A drive wheel carries and pushes the rear of a glazing robot, and this single leg joins it to the steering fork. From the wheel's axle, the underside of the fork's top plate is 159 mm up and 160 mm long, and the floor is 155 mm down.

The drive unit bolts against the leg's inner face, 60 mm from the wheel's middle plane. Its flange is 160 mm across with six M8 threads on a 136 mm circle, and its 112 mm motor passes out through the leg. On that side the fork's top plate ends 80 mm from the wheel's middle plane, apart from a stop ear about 30 mm wide. The wheel carries up to about 11 kN when a pane is held high, drives with up to 2.6 kN, and can be pushed sideways with 3 kN in turns. It runs on hard, sometimes wet floors. Make 200 a year.

Load on one side of the wheel bends the leg, so it is 20 mm S355 plate, laser-cut and welded under the fork's top. It is 160 mm wide at the top, and the lower end is rounded to 80 mm to match the flange.

A 112.5 mm hole lets the motor through, and six 9 mm holes take the screws. The motor's cable needs no hole, as it runs round the leg's front edge. A 40 mm hole for it, 103 mm above the axle, would be the weakest section clear of the flange. There the wheel load gives 11 kN x 70 mm = 770 N m, and the side force 3 kN x 258 mm = 774 N m. On the 120 x 20 mm of steel beside such a hole that would make about 193 MPa, a little over half the yield strength. On the full 160 x 20 mm it makes about 145 MPa. The bolt holes keep over 7 mm of steel on both sides.

The moment is greatest at the top weld: 770 N m + 3 kN x 314 mm = 1712 N m, or about 160 MPa on the full 160 x 20 mm, a little under half the yield strength. The leg's outer face is flush with the edge of the fork's top, so with a square top edge a fillet would fit only on the inside, and alone it would tear open. So the outside of the top edge is bevelled at 45 degrees, down to a 2 mm root, and welded through the full 20 mm, with a fillet inside.

CAD program (build123d, mm):

```python
"""Fork leg."""

import math
from collections import namedtuple
from build123d import *

CLEAR = {3: 3.2, 4: 4.5, 5: 5.5, 6: 6.6, 8: 9, 10: 11, 12: 13.5}
DRIVE_R = 155
MOTOR_D = 112
DRIVE_PCD = 136
DRIVE_BOLTS = 6
FORK_Z = 314
FORK_HALF = 80
LEG_T = 20
WELD_ROOT = 2  # what the bevel leaves of the top edge
Eye = namedtuple("Eye", "x y r")


def polar(r, degrees, centre=(0, 0)):
    return centre[0] + r * math.cos(math.radians(degrees)), centre[1] + r * math.sin(math.radians(degrees))


def bearing_of(a, b):
    return math.degrees(math.atan2(b[1] - a[1], b[0] - a[0]))


def ring(pcd, count, start=0):
    return [polar(pcd / 2, start + 360 * k / count) for k in range(count)]


def outline(*corners):
    """A face from its corners, anticlockwise: (x, y), (x, y, corner radius), or an Eye that the outline wraps round."""
    runs = []
    for a, b in zip(corners, corners[1:] + corners[:1]):
        ra, rb = (c.r if isinstance(c, Eye) else 0 for c in (a, b))
        normal = bearing_of(a, b) - math.degrees(math.acos((ra - rb) / math.dist(a[:2], b[:2])))
        runs.append([Vector(*polar(ra, normal, a)), Vector(*polar(rb, normal, b))])
    ways = [(b - a).normalized() for a, b in runs]
    arcs = []
    for k, corner in enumerate(corners):
        if len(corner) == 3 and corner[2]:
            if not isinstance(corner, Eye):
                cut = corner[2] * math.tan(math.radians(ways[k - 1].get_angle(ways[k])) / 2)
                runs[k - 1][1] -= ways[k - 1] * cut
                runs[k][0] += ways[k] * cut
            arcs.append(k)
    edges = [Edge.make_line(a, b) for a, b in runs] + [Edge.make_tangent_arc(runs[k - 1][1], ways[k - 1], runs[k][0]) for k in arcs]
    return Face(Wire.combine(edges)[0])


def holes(d, *points):
    with Locations(*points):
        Hole(d / 2)


top = FORK_Z - DRIVE_R
with BuildPart() as leg:
    extrude(outline((FORK_HALF, top), (-FORK_HALF, top), Eye(0, 0, FORK_HALF)), LEG_T)
    chamfer(leg.edges().group_by(Axis.Z)[-1].sort_by(Axis.Y)[-1], LEG_T - WELD_ROOT)  # outside of the top edge, to be welded through
    holes(MOTOR_D + 0.5, (0, 0))
    holes(CLEAR[8], *ring(DRIVE_PCD, DRIVE_BOLTS))

result = leg.part
```
